- Front upper skin of a pool robot; 20,000 a year. Sun and treated water.
- Datum: floor under the middle of the front axle; x left, y rearward, z up, mm.
- Rear shell: meets it at y 195, 294 wide at z 48 and 244 at z 183, where it ends; 3.5 overlap up to z 178.
- Handle: above the rear shell its collar butts against the front shell at y 195, 222 wide at z 217.
- Chassis: rim at z 48 behind y 34, z 82 from there forward to its bulkhead at y -61. Its tongue is 1.15 thick and 3.5 high, inner face at x ±144.5. 3.5 mm screws from below at (±100, -38, 82) and (±123, 172, 138).
- Basket opening: 182 wide, front end round about y 93. Its rim falls forward by 8.2° from z 217 at the seam.
- Lid: pegs at (±74, 36); hooks at x ±94 swing in between y 147 and 167 and catch under the rim ahead of that.
- M16 sensors: (0, -39, 160) looking ahead, (-101, 24, 160) looking right.
- Brush head: fins 4.4 thick at x ±64 rise through the nose and swing with it, 2° up and 18° down about the front axle at z 44. Lifted, the head comes up to z 86 under the nose.
- Bumper tab: 14 wide at y 68, up to z 68.
- Belts run outside x ±154.

This is a large skin with little load that lives in the sun, so it is injection moulded in ASA with a 2.5 mm wall.

The lower edge follows the chassis's stepped rim, rises to z 88 over the brush head ahead of y -61, and is also the mould's parting line. The step near y 34 leans by 3.5 degrees so that the steel shuts without rubbing.

Half laps place the shell. A 1.15 mm outer lip covers the chassis's tongue, and another covers the rear shell's, each with 0.2 mm of play in height or depth. Four 7.4 mm bosses with plain cored holes take the thread-forming screws.

Each sensor sits in a brow that widens inward and blends into the skin. A scoop before it keeps its view clear. The 16.3 mm holes lie across the draw, so pins on slides form them.

Slots 7 mm wide leave the moving fins 1.3 mm on each side. They run back to y -64: with the head lifted by its full 2°, the top edge of each fin would meet the outer corner of a slot that ended 2 mm further forward, at y -66. Notches in the rim take the lid's pegs and leave a ledge for its hooks.

The model, in CadQuery:

```python
"""Front shell."""

import math
import cadquery as cq

SIDES = (1, -1)
WALL = 2.5
DRAFT = 1
PILOT = 2.8
BOSS_D = 7.4
ROOT = 1.2
SHUT = math.tan(math.radians(3.5))  # the lean of upright edges along which a mould's halves shut on each other
SEAM_Y, RIM_Z, RIM_TILT, SPLIT_Z, SHELF_Z, SKIRT_Y, NOSE_TIP = 195, 217, 8.2, 48, 82, 34, -97.4
RIM = cq.Location((0, SEAM_Y, RIM_Z), (1, 0, 0), RIM_TILT)
HULL = [(44, 0.0, 145, 333, 4.4), (82, 0.0, 143, 299, 4.3), (118, 2.2, 138.5, 277, 4),
        (152, 4.4, 131, 255, 3.6), (186, 6.4, 121, 233, 3.3), (RIM_Z, RIM_TILT, 111, 211, 3.1)]
PAD_Y, PAD_TOP, PAD_X, PAD_DRAFT, PAD_R = (54, 233), 102, 147, 2, 4  # the side pads lean by PAD_DRAFT
MOUTH_R, MOUTH_Y = 91, (93, 178)
SENSOR_D, SENSORS = 16, [cq.Plane((0, -39, 160), (1, 0, 0), (0, -1, 0)), cq.Plane((-101, 24, 160), (0, -1, 0), (-1, 0, 0))]
LABEL = cq.Location((0, -75.5, 110), (1, 0, 0), 48.5)
LAP, LIP, LAP_PLAY, LAP_Y, LAP_TOP = 3.5, 1.15, 0.2, (59, 228), 178  # half laps where shells and chassis meet
SHELF_SCREWS = [(s * 100, -38, SHELF_Z) for s in SIDES]
FRONT_PILLARS = [(s * 123, 172, 138) for s in SIDES]
BUMPER_Y = 68
BUMPER_Z = 59
PIVOT_Y = -50
HOOK_X = 92.3
HOOK_T = 3.4
LID_PEGS = [(s * 74, -161) for s in SIDES]
BULKHEAD_Y = -61
FIN_X = 64


def slab(x0, x1, y0, y1, z0, z1):
    x0, x1 = sorted((x0, x1))
    return cq.Workplane("XY", origin=(x0, y0, z0)).box(x1 - x0, y1 - y0, z1 - z0, centered=False)


def oblong(w, l, r):
    return cq.Sketch().rect(w, l).vertices().fillet(r)


def slot(w, l, r, x, y, z0, z1):
    """An upright block with rounded corners."""
    return cq.Workplane("XY", origin=(x, y, z0)).rect(w, l).extrude(z1 - z0).edges("|Z").fillet(r)


def blended(body, other, radius):
    """Two bodies as one, with a fillet where they meet."""
    joined, skins = body.union(other), (body.val().Shells()[0], other.Shells()[0])

    def meets(edge):
        point = cq.Vertex.makeVertex(*edge.positionAt(0.4).toTuple())
        return all(skin.distance(point) < 0.001 for skin in skins)

    return joined.edges().filter(meets).fillet(radius)


def round_rim(body, radius):
    """Fillet the long arch around the top face."""
    arch = max(body.faces(">Z").edges().vals(), key=lambda e: e.Length())
    return body.newObject([arch]).fillet(radius)


def polar(r, angle):
    return r * math.cos(math.radians(angle)), r * math.sin(math.radians(angle))


def bow(half, reach, full, count=8):
    """A smooth arch from x = half to x = -half that reaches out along y; full: 2 is an ellipse, more is squarer."""
    fine = [cq.Vector(half * math.cos(t), reach * math.sin(t) ** (2 / full), 0) for t in (math.pi / 2 * (k / 300) ** 2 for k in range(301))]
    run = [0.0]
    for a, b in zip(fine, fine[1:]):
        run.append(run[-1] + (b - a).Length)
    side = []
    for k in range(count):
        s = run[-1] * k / count
        i = sum(r <= s for r in run) - 1
        side.append(fine[i] + (fine[i + 1] - fine[i]) * ((s - run[i]) / (run[i + 1] - run[i])))
    points = [*side, cq.Vector(0, reach, 0), *(cq.Vector(-p.x, p.y, 0) for p in side[::-1])]
    step = math.copysign(run[-1] / count, reach)
    return cq.Edge.makeSpline(points, tangents=[cq.Vector(0, step, 0), cq.Vector(0, -step, 0)],
                              parameters=[float(k) for k in range(len(points))], scale=False)


def hull(wall=0.0):
    """The body ahead of the seam. A room runs on past the seam."""
    sections = []
    for z, tilt, half, ahead, full in HULL:
        arch = bow(half - wall * 1.04, wall * 1.35 - ahead, full)
        a, b, past = arch.endPoint(), arch.startPoint(), cq.Vector(0, LAP + 1.5, 0)
        corners = [a, a + past, b + past, b] if wall else [a, b]
        wire = cq.Wire.assembleEdges([arch, *(cq.Edge.makeLine(p, q) for p, q in zip(corners, corners[1:]))])
        sections.append(wire.moved(cq.Location((0, SEAM_Y, z), (1, 0, 0), tilt)))
    return cq.Workplane(obj=cq.Solid.makeLoft(sections))


def above_rim(h):
    return cq.Workplane(cq.Plane(RIM)).workplane(offset=h).box(800, 1000, 300, centered=(True, True, False))


def side_pad(wall=0.0):
    """The raised field on each flank that the bumper stands on."""
    low, lean = SPLIT_Z - 8 - wall, math.tan(math.radians(PAD_DRAFT))
    side = (
        cq.Workplane("YZ", origin=(-160, 0, 0))
        .polyline([(PAD_Y[0] - 1 + wall, low), (PAD_Y[1] + 1 - wall, low), (PAD_Y[1] - wall, PAD_TOP - wall), (PAD_Y[0] + wall, PAD_TOP - wall)])
        .close()
        .extrude(320)
    )
    side = side.edges("|X and >Z").edges(">Y").fillet(24 - wall)
    side = side.edges("|X and >Z").edges("<Y").fillet(14 - wall)
    foot, top = PAD_X - wall + (SPLIT_Z - low) * lean, PAD_X - wall - (PAD_TOP + 5 - SPLIT_Z) * lean
    front = (
        cq.Workplane("XZ")
        .polyline([(foot, low), (top, PAD_TOP + 5), (-top, PAD_TOP + 5), (-foot, low)])
        .close()
        .extrude(-300)
    )
    pad = side.intersect(front)
    return pad.edges().filter(lambda e: abs(e.Center().x) > 100 and e.Center().z > low + 1).fillet(PAD_R - wall)


def mouth():
    """The upright opening under the lid that the basket passes."""
    a, b = MOUTH_Y
    return cq.Workplane("XY", origin=(0, (a + b) / 2, 160)).slot2D(b - a + 2 * MOUTH_R, 2 * MOUTH_R, 90).extrude(100)


def gable(r, z):
    """Round on top, with legs that spread on their way down."""
    x, y = polar(r, 12)
    foot = x + (y + 36) * math.tan(math.radians(12))
    return (
        cq.Workplane("XY", origin=(0, 0, z))
        .moveTo(x, y)
        .threePointArc((0, r), (-x, y))
        .lineTo(-foot, -36)
        .lineTo(foot, -36)
        .close()
        .val()
    )


def peg_notches():
    """Notches in the edge of the mouth for the lid's pegs."""
    notch = slot(14, 5.6, 2.7, 4.2, 0, -WALL - 0.5, 1).val()
    toward = lambda x, y: math.degrees(math.atan2(MOUTH_Y[0] - SEAM_Y - y, -x))
    return [notch.moved(RIM * cq.Location((x, y, 0), (0, 0, 1), toward(x, y))) for x, y in LID_PEGS]


def sensor_pods(wall=0.0):
    """The brows over the sensor that looks ahead and the one that looks to the right."""
    brow = cq.Solid.makeLoft([gable(14.5 - wall * 0.8, -wall), gable(27 - wall * 1.1, -36)], True)
    if not wall:
        brow = cq.Workplane(obj=brow).faces(">Z").edges("not <Y").fillet(3).val()
    return [brow.moved(place.location) for place in SENSORS]


def nose_recesses(wall=0.0):
    """The field for the label, and the scoops before the sensors; with a wall, what they take from the room."""
    floor = LABEL * cq.Location((0, 0, -wall))
    field = (
        cq.Workplane("XY")
        .placeSketch(
            oblong(56 + 2 * wall, 38 + 2 * wall, 5 + wall).moved(floor),
            oblong(64 + 2 * wall, 47 + 2 * wall, 8 + wall).moved(cq.Location((0, 0, 12)) * floor),
        )
        .loft(ruled=True)
        .val()
    )
    scoop = cq.Solid.makeLoft([gable(11.5 + wall * 0.8, -wall), gable(20 + wall * 1.1, 30)], True)
    scoop = scoop.rotate(cq.Vector(0, 0, 0), cq.Vector(0, 0, 1), 180)
    return [field, *(scoop.moved(place.location) for place in SENSORS)]


def skirt_edge(z):
    """The step behind a front wheel, where the front shell comes down to the chassis's low rim."""
    return SKIRT_Y + (SHELF_Z - z) * SHUT, z


def under_front_shell():
    return (
        cq.Workplane("YZ", origin=(-200, 0, 0))
        .polyline([(-160, 30), (210, 30), (210, SPLIT_Z), skirt_edge(SPLIT_Z), skirt_edge(SHELF_Z), (BULKHEAD_Y, SHELF_Z), (-100, 88), (-160, 88)])
        .close()
        .extrude(400)
    )


def lug(y, x0, x1, play=0.0):
    """The tab of the chassis that carries a leg of a bumper."""
    top = BUMPER_Z + 9 + play
    return (
        cq.Workplane("YZ", origin=(x0, 0, 0))
        .polyline([(y - 7 - play, SPLIT_Z - 2), (y + 7 + play, SPLIT_Z - 2), (y + 5.7 + play, top), (y - 5.7 - play, top)])
        .close()
        .extrude(x1 - x0)
        .edges("|X and >Z")
        .fillet(5)
    )


def flank_rebate():
    """What the shell leaves free for the chassis's tongues on the flanks."""
    return (
        cq.Workplane("XY", origin=(0, sum(LAP_Y) / 2, SPLIT_Z))
        .rect(2 * (PAD_X - LIP), LAP_Y[1] - LAP_Y[0] + 1)
        .extrude(LAP + LAP_PLAY, taper=DRAFT)
    )


def seam_rebate():
    strip = slab(-200, 200, SEAM_Y - LAP - LAP_PLAY, SEAM_Y, SPLIT_Z, LAP_TOP + LAP_PLAY)
    return hull(LIP).intersect(strip).union(side_pad(LIP).intersect(strip))


def upright_cone(d0, d1, x, y, z, h):
    return cq.Workplane(obj=cq.Solid.makeCone(d0 / 2, d1 / 2, h, cq.Vector(x, y, z), cq.Vector(0, 0, 1)))


def screw_bosses(places):
    """Bosses that rise from their seats to the skin, and their cored holes."""
    lean = 2 * math.tan(math.radians(0.6))
    boss_skin, hole_skin = hull(WALL / 2), hull(WALL * 0.7)
    bosses = [upright_cone(BOSS_D, BOSS_D + 70 * lean, x, y, z, 70).intersect(boss_skin) for x, y, z in places]
    holes = [upright_cone(PILOT + 0.1, PILOT + 0.1 - 31 * lean, x, y, z, 31).intersect(hole_skin) for x, y, z in places]
    return bosses, holes


def front_room():
    room = round_rim(hull(WALL).cut(above_rim(-WALL)), ROOT)
    room = room.union(side_pad(WALL))
    for pod in sensor_pods(WALL):
        room = room.union(pod)
    for recess in nose_recesses(WALL):
        room = room.cut(recess)
    return room


bosses, holes = screw_bosses(SHELF_SCREWS + FRONT_PILLARS)
ahead, right = sensor_pods()
shell = round_rim(blended(blended(hull(), ahead, 8), right, 8), 3.5)
shell = shell.union(side_pad().intersect(slab(-200, 200, 0, SEAM_Y, 0, 200)))
for recess in nose_recesses():
    shell = shell.cut(recess)
shell = shell.cut(under_front_shell()).cut(front_room()).cut(mouth())
shell = shell.cut(flank_rebate()).cut(seam_rebate())
for boss in bosses:
    shell = shell.union(boss)
for hole in holes:
    shell = shell.cut(hole)
for place in SENSORS:
    shell = shell.cut(cq.Workplane(place).workplane(offset=-4).circle((SENSOR_D + 0.3) / 2).extrude(5))

notch_y = (RIM * cq.Location((0, PIVOT_Y, 0))).toTuple()[0][1]  # the lid's hook catches under the ledge ahead of this notch
for s in SIDES:
    shell = shell.cut(slot(7, 53, 2.6, s * FIN_X, -90.5, 80, 125))  # slot for a fin of the brush head, long enough behind for the lifted head
    shell = shell.cut(lug(BUMPER_Y, s * 140, s * 150, 0.4))
    shell = shell.cut(slab(s * 85, s * (HOOK_X + HOOK_T + 1), notch_y + 1, notch_y + 22, 195, 225))
for notch in peg_notches():
    shell = shell.cut(notch)
shell = shell.cut(slab(-50, 50, -120, NOSE_TIP, 80, 100))  # a flat for the gate

result = shell
```
